Each wheel of a toy car needs a rim that a child pushes onto a 4 mm acetal axle and can pull off again, 120,000 a year. Outward from the wheel's middle plane, the axle has a neck 3.3 mm thick from 1.65 to 2.85 mm and a slit head behind it, ending at 4.3 mm; inward, a bearing block's face stands at 14.7 mm at the rear wheels, and at 29.7 mm at the front ones, with a loose sleeve 14.8 mm long between. A soft tyre grips with two beads 2 mm wide, 5.2 to 7.2 mm either side of the middle, on a 30 mm diameter, and on one driven wheel a winged nut with a 10 x 1 round thread and an inner cone must clamp the rim to the axle. A hand that leans on a wheel loads it with up to 50 N.

The rim has to locate, grip and let go, so I mould all of that into one piece of PA6, whose jaws can spring.

A stem reaches 14 mm inward and leaves 0.7 mm to the rear bearing block for swelling, and 0.9 mm in all at the front sleeve. Its last 3 mm are jaws bored to 3.9 mm, and an 8 mm slit lets them open over the axle. The stem carries the thread and a cone, so every rim can take the nut and one tool serves all four wheels.

In the boss a lip of 3.4 mm, 1.1 mm long, snaps into the axle's neck. The slit head gives way for it.

Outside, each bead lies between a ridge 0.6 mm high and a flange 0.8 mm high, so the tyre cannot creep sideways. The web and most of the wall are about 1.2 mm thick, with dishes on both sides. Two slides form the bead seats and two the stem.

The part in CadQuery (millimetres):

```python
"""Rim. Its outer side looks toward +z."""

from math import radians, tan
import cadquery as cq

DRAFT = 0.6  # on deep faces along the mould's pull; the jaws' bore and the lip go without
GRIP = 0.1  # interference of the axle in the jaws: 0.04 to 0.19 at the limits
LEAD_IN = 0.3
RIM_D, RIM_W, RIM_BORE, RIM_WEB, RIM_WALL = 30, 17.5, 25.4, 1.2, 1.2
BEAD_Z = 5.2
BEAD_W = 2
FLANGE_H, FLANGE_T = 0.8, 0.8  # the flange stands in a groove of the tyre, under the lip of its sidewall
RIM_BOSS_D, RIM_BOSS_H = 7, 2.8
RIM_LIP_D, RIM_LIP_L = 3.4, 1.1  # snaps behind the axle's head
AXLE_D = 4
HUB_THREAD, HUB_PITCH, HUB_THREAD_L = 10, 1, 3.1
HUB_THREAD_DEPTH = 0.55
NUT_STAND = 40  # how a tight nut's wings stand to its collet's slit
NUT_H = 8.3
NUT_CONE, NUT_CONE_L = (8.6, 7.4), 2
NUT_MOUTH = NUT_H - NUT_CONE_L - HUB_THREAD_L  # from a nut's face to the start of its stem's thread
COLLET_SLIT, COLLET_SLIT_L, JAW_L = 1, 8, 3
RIM_NOSE = 14  # from the middle of a rim to the end of its collet


def turned(points):
    """A solid about z from (radius, height) corners; a third number rounds that corner."""
    corners = [point[:2] for point in points]
    section = cq.Sketch().polygon([*corners, corners[0]])
    for r, z, *blend in points:
        if blend:
            section.reset().vertices(cq.selectors.NearestToPointSelector((r, z, 0))).fillet(*blend)
    section.reset()
    return cq.Workplane("XZ").placeSketch(section).revolve(360, (0, 0, 0), (0, 1, 0))


def mirrored(side):
    """The corners of a section's other half, beyond z = 0, in the same sense of rotation."""
    return [(r, -z, *blend) for r, z, *blend in side[::-1]]


def round_thread(d, pitch, depth, low, high):
    """A right-hand thread between two heights: an off-centre circle, twisted once a pitch. At z = 0 its crest points to +x."""
    return (
        cq.Workplane("XY", origin=(0, 0, low))
        .moveTo(depth / 2, 0)
        .circle((d - depth) / 2)
        .twistExtrude(high - low, 360 * (high - low) / pitch)
        .rotate((0, 0, 0), (0, 0, 1), 360 * low / pitch)
    )


def collet_stem(nose):
    """From z = 0 down to the nose: a neck, a thread, and the cone that the nut closes."""
    r, seat, shoulder = HUB_THREAD / 2, nose + NUT_H, nose + NUT_CONE_L
    neck = turned([(0, 0), (r + 0.2, 0), (r + 0.05, seat - NUT_MOUTH), (0, seat - NUT_MOUTH)])
    thread = (
        round_thread(HUB_THREAD, HUB_PITCH, HUB_THREAD_DEPTH, shoulder - seat, -NUT_MOUTH)
        .rotate((0, 0, 0), (0, 0, 1), NUT_STAND)
        .translate((0, 0, seat))
    )
    cone = turned([(0, shoulder), (NUT_CONE[0] / 2, shoulder), (NUT_CONE[1] / 2, nose), (0, nose)])
    return neck.union(thread).union(cone)


def rim_bore():
    """Jaws at the nose, a close bore in the boss, and the lip that the axle's head snaps through."""
    r, jaws, lip = (AXLE_D - GRIP) / 2, JAW_L - RIM_NOSE, RIM_BOSS_H - RIM_LIP_L
    clear, funnel = AXLE_D / 2 + 0.03, lip - 2 * LEAD_IN
    wide = clear + (funnel - jaws) * tan(radians(DRAFT))
    return turned([(0, -RIM_NOSE), (r + LEAD_IN, -RIM_NOSE), (r, LEAD_IN - RIM_NOSE), (r, jaws), (wide, jaws + 2 * LEAD_IN), (clear, funnel),
                   (RIM_LIP_D / 2, lip), (RIM_LIP_D / 2, RIM_BOSS_H), (0, RIM_BOSS_H)])


def collet_slit(nose):
    """Lets the jaws close."""
    return (
        cq.Workplane("XY", origin=(0, 0, nose + COLLET_SLIT_L))
        .rect(HUB_THREAD + 1, COLLET_SLIT)
        .extrude(-COLLET_SLIT_L, taper=-DRAFT)
    )


r, w, bore, web = RIM_D / 2, RIM_W / 2, RIM_BORE / 2, RIM_WEB / 2
flange, slope = BEAD_Z + BEAD_W, tan(radians(2 * DRAFT))
barrel = [(bore + RIM_WALL - 0.2, BEAD_Z - FLANGE_T - 0.3), (r + FLANGE_H - 0.2, BEAD_Z - FLANGE_T), (r + FLANGE_H - 0.2, BEAD_Z - 0.1), (r, BEAD_Z), (r, flange),
          (r + FLANGE_H, flange + 0.1), (r + FLANGE_H, flange + FLANGE_T - 0.2), (r, flange + FLANGE_T), (r, w - LEAD_IN), (r - LEAD_IN, w)]
rim = turned([*barrel, (r - 0.7, w), (bore - 0.2, w - 1.1, 1), (bore - 0.2 - w * slope, web, 1.2), (RIM_BOSS_D / 2 + 0.3, web, 1),
              (RIM_BOSS_D / 2, RIM_BOSS_H, 0.4), (0, RIM_BOSS_H), (0, -web), (bore - w * slope, -web, 0.8), (bore - 0.1, 0.6 - BEAD_Z, 1),
              (r - RIM_WALL - 0.1, -0.5 - BEAD_Z, 1), (r - RIM_WALL, -w, 0.4), *mirrored(barrel)])

result = rim.union(collet_stem(-RIM_NOSE)).cut(rim_bore()).cut(collet_slit(-RIM_NOSE))
```
